- A waste line of 3.2 mm outside diameter enters a can through a hole made for a thicker line. This part fills the difference and keeps the line from sliding.
- Datum: the hole's axis at the plate's top face, z up.
- Hole: 4.8 mm, through a rigid plastic plate from z = 0 to -3. The can's neck is open below.
- A level sensor stands 3.4 mm from the axis on one side, from z = 0 upward. The line runs straight up to z = 3.5 and then leans away from the sensor.
- It carries only the weight and tug of the line. Line and part are fitted by hand, without tools or glue.
- It meets water, ethanol, methanol, heptane and ethyl acetate, as liquid and vapour.
- 800 are needed a year.

A soft sleeve that is tight on both sides does this without glue. PTFE resists all five solvents and gives enough to be pushed in by hand. The part is round and only 800 are needed, so it is turned from bar and no mould is paid for.

The bore is 3.1 mm on the 3.2 mm line and grips over the full 9 mm length. The body is 4.9 mm in the 4.8 mm hole. Its tip starts at 4.4 mm and widens over 1 mm, so it finds the hole.

The body reaches 6 mm down, twice the plate's thickness. A collar of 6.4 mm, 3 mm high, stops it from dropping through and gives fingers something to hold. Its radius of 3.2 mm clears the sensor by 0.2 mm.

CAD program (FreeCAD, mm):

```python
"""Waste insert."""

import FreeCAD as App
import Part
from FreeCAD import Vector


def turned(*points):
    """An outline of (r, z), revolved about z."""
    corners = [Vector(r, 0, z) for r, z in points]
    outline = Part.Face(Part.makePolygon(corners + corners[:1]))
    return outline.revolve(Vector(0, 0, 0), Vector(0, 0, 1), 360)


WASTE_INSERT = [(1.55, -6), (2.2, -6), (2.45, -5), (2.45, 0), (3.2, 0), (3.2, 3), (1.55, 3)]  # grips the thinner waste line

result = turned(*WASTE_INSERT)
Part.show(result)
```
